The body of a plasma spray gun holds two live metal groups apart at 80 V and leads water from one to the other at 12 bar and 28 L/min. All positions run forward from the centre of its rear face. The electrode's holder needs seats of 28 mm to 19 and 22 mm to 30, with its water port at 11. The electrode's head, 27.7 mm across, follows to 34. A 28 mm gas ring lies from 34 to 46 and is fed at 40 from an M6 fitting. The nozzle's water sleeve needs seats of 44 mm to 57, 47 to 79 and 50 to 96, has its water port at 62, and takes a 10 mm pipe from below at 87. A collar is fixed in front by four M5 screws on a 66 circle, often undone. Below, a plate 35 mm from the axis has M5 screws at 20 and 40, 12.6 to each side. Output: 200 guns a year.

Insulation, heat and water together point to phenolic laminate, turned from rod. The body is 80 mm across and 96 long, which leaves 15 mm of wall round the widest seat and 10 at the flat milled for the plate. Where the water passage runs beside the 47 mm seat, 8.4 mm of wall is left, and the pressure gives about 1.2 × (23.5 + 8.1) / 8.4 = 4.5 MPa, little for laminate.

The seats widen forward from the 22 mm one, so the sleeve goes in from the front and the holder from the rear. Water crosses through an 8.1 mm hole drilled from the rear, 30 mm off the axis, and two cross holes at 11 and 62. Their outer ends are plugged. The two metal groups are thus joined only by a long column of water.

Threads in laminate wear, so the collar's holes are tapped M8 for brass inserts. The gas port is bored to 9.1 mm for a bonded one. A slot in the flat, open to the front, lets the pipe in with the sleeve.

CAD program (build123d, mm):

```python
"""Gun body, standing on its rear face: z runs forward, and x is up when it sprays."""

import math
from collections import namedtuple
from build123d import *

X, Y, Z = Vector(1, 0, 0), Vector(0, 1, 0), Vector(0, 0, 1)
PITCH = {2: 0.4, 3: 0.5, 4: 0.7, 5: 0.8, 6: 1, 8: 1.25, 10: 1.5, 12: 1.75, 16: 2}  # ISO coarse
TAP_DRILL = {2: 1.6, 3: 2.5, 4: 3.3, 5: 4.2, 6: 5, 8: 6.8, 10: 8.5, 12: 10.2, 16: 14}
EDGE = 0.5  # chamfer where no other is given
Holes = namedtuple("Holes", "face points d depth kind sink", defaults=("drill", None))
Turned = namedtuple("Turned", "outside inside grooves", defaults=((), ()))
CENTRE = [(0, 0)]


def facing(at, normal, x=None):
    """A face through a point. Its own x is the piece's x, or the piece's y where it looks along x."""
    return Plane(origin=at, z_dir=normal, x_dir=x or (Y if abs(normal.X) > 0.9 else X))


def level(z, normal=Z):
    return facing((0, 0, z), normal)


def polar(r, degrees, x=0, y=0):
    return x + r * math.cos(math.radians(degrees)), y + r * math.sin(math.radians(degrees))


def bolt_circle(d, n, start=0):
    return [polar(d / 2, start + 360 * k / n) for k in range(n)]


def places(holes, lift=0):
    """Where the screws of a pattern sit, lifted by what they clamp."""
    return [holes.face.location * Pos(*p, lift) for p in holes.points]


def steps(z, *runs, bore=False, edge=EDGE):
    """A half section from z on. A run is (diameter, end), or (diameter, diameter at the end, end) for a cone. Sharp edges are chamfered."""
    points, way = [], 1 if bore else -1
    for k, run in enumerate(runs):
        r0, r1, end = run[0] / 2, run[-2] / 2, run[-1]
        before = way * (runs[k - 1][-2] / 2 - r0) if k else 2 * edge
        after = way * (runs[k + 1][0] / 2 - r1) if k < len(runs) - 1 else 2 * edge
        a, b = ((edge if gap > 1.2 * edge else max(gap, 0)) * (r0 == r1 > 0) for gap in (before, after))
        points += [(r0 + way * a, z), (r0, z + a), (r1, end - b), (r1 + way * b, end)]
        z = end
    return [p for k, p in enumerate(points) if not k or math.dist(p, points[k - 1]) > 1e-6]


GUN_D = 80
GUN_L = 96
GUN_FLAT = 35
RISER_AT = 87
RISER_SLOT = (26, 12, 5.5)  # in body and plate, open to the front
SLOT_AT = RISER_AT + (RISER_SLOT[0] - RISER_SLOT[1]) / 2
HEAD_SCREWS = [(z, y) for z in (20, 40) for y in (12.6, -12.6)]  # along and across the gun
SUNK_HEAD = (11.2, 3.1)  # ISO 10642 M5: diameter, height
WATER_WAY = 8
HOLDER_SEATS = (28, 22)
HOLDER_STEP = 19
HOLDER_L = 30
RING_D = 28
SLEEVE_SEATS = (44, 47)
SLEEVE_D = 50
SLEEVE_FROM = 46
SLEEVE_STEP = 79
JACKET_FROM = 57
GAS_AT = 40
GAS_TURN = 68
RETURN_D = WATER_WAY + 0.1
RETURN_FROM = 62
RETURN_TO = 11
RETURN_AT = 30
GUN_BODY = Turned(
    steps(0, (GUN_D, GUN_L), edge=1.5),
    steps(0, (HOLDER_SEATS[0], HOLDER_STEP), (HOLDER_SEATS[1], HOLDER_L), (RING_D, SLEEVE_FROM), (SLEEVE_SEATS[0], JACKET_FROM), (SLEEVE_SEATS[1], SLEEVE_STEP), (SLEEVE_D, GUN_L), bore=True, edge=1),
)
COLLAR_SCREWS = bolt_circle(66, 4, 45)
COLLAR_INSERT = (8, 5, 14)
BODY_FRONT = Holes(level(GUN_L), COLLAR_SCREWS, COLLAR_INSERT[0], COLLAR_INSERT[2] + 2, "tap")
BODY_UNDER = Holes(facing((-GUN_FLAT, 0, 0), -X, Z), HEAD_SCREWS, 5, 14.5, "tap")
BODY_SLOT, BODY_SLOT_DEPTH = facing((-GUN_FLAT, 0, SLOT_AT), -X, Z), GUN_FLAT - SLEEVE_D / 2 + 1
BODY_RETURN = Holes(facing((0, RETURN_AT, 0), -Z), CENTRE, RETURN_D, RETURN_FROM + 4, "blind")
BODY_PORTS = [Holes(facing((0, GUN_D / 2, z), Y), CENTRE, RETURN_D, GUN_D / 2 - bore / 2 + 1) for z, bore in ((RETURN_TO, HOLDER_SEATS[0]), (RETURN_FROM, SLEEVE_SEATS[1]))]
INSERT_D, INSERT_L = 9, 12
BODY_GAS = Holes(facing((*polar(GUN_D / 2 - 1, GAS_TURN), GAS_AT), Vector(*polar(1, GAS_TURN)), Z), CENTRE, 4, INSERT_L, "drill", (14, 2))
BODY_INSERT = Holes(BODY_GAS.face.offset(-INSERT_L), CENTRE, BODY_GAS.d, GUN_D / 2 - RING_D / 2 - INSERT_L, "drill", (INSERT_D + 0.1, INSERT_L))


def cutter(h):
    """The room that one hole of a pattern takes, below its face."""
    r, deep = h.d / 2, -h.depth
    if h.kind == "tap":
        core, tip = TAP_DRILL[h.d] / 2, deep - 2 * PITCH[h.d]
        section = [(r, 0), (r, deep), (core, deep), (core, tip), (0, tip - 0.36 * core)]
    elif h.kind == "blind":
        section = [(r, 0), (r, deep), (0, deep - 0.6 * r)]
    elif h.kind == "countersink":
        section = [(SUNK_HEAD[0] / 2, 0), (r, r - SUNK_HEAD[0] / 2), (r, deep), (0, deep)]
    elif h.kind == "seat":
        section = [(r + EDGE, 0), (r, -EDGE), (r, deep), (0, deep)]
    else:
        section = [(r, 0), (r, deep), (0, deep)]
    mouth = [(0, h.sink[1]), (h.sink[0] / 2, h.sink[1]), (h.sink[0] / 2, 0)] if h.sink else [(0, 0)]
    return Solid.revolve(Face(Wire.make_polygon([(a, 0, b) for a, b in mouth + section])), 360, Axis.Z)


def sink(*patterns):
    """Cuts patterns of holes into the piece that is being built."""
    add([cutter(h).moved(place) for h in patterns for place in places(h)], mode=Mode.SUBTRACT)


def slab(face, size, depth):
    """Cuts a rounded recess or window (width, height, corner) that reaches depth along the face's normal."""
    with BuildSketch(face) as outline:
        RectangleRounded(*size)
    extrude(outline.sketch, depth, mode=Mode.SUBTRACT)


def turned(shape, *patterns):
    """A turned piece about z, with its holes."""
    inside = shape.inside or [(0, shape.outside[0][1]), (0, shape.outside[-1][1])]
    with BuildPart() as piece:
        with BuildSketch(Plane.XZ):
            Polygon(*shape.outside, *inside[::-1], align=None)
            for d, low, high in shape.grooves:
                with Locations((d / 2, low)):
                    Rectangle(d, high - low, align=Align.MIN, mode=Mode.SUBTRACT)
        revolve(axis=Axis.Z)
        if patterns:
            sink(*patterns)
    return piece.part


with BuildPart() as body:
    add(turned(GUN_BODY))
    split(bisect_by=BODY_UNDER.face, keep=Keep.BOTTOM)
    slab(BODY_SLOT, RISER_SLOT, -BODY_SLOT_DEPTH)
    sink(BODY_FRONT, BODY_UNDER, BODY_RETURN, *BODY_PORTS, BODY_INSERT, BODY_GAS)

result = body.part
```
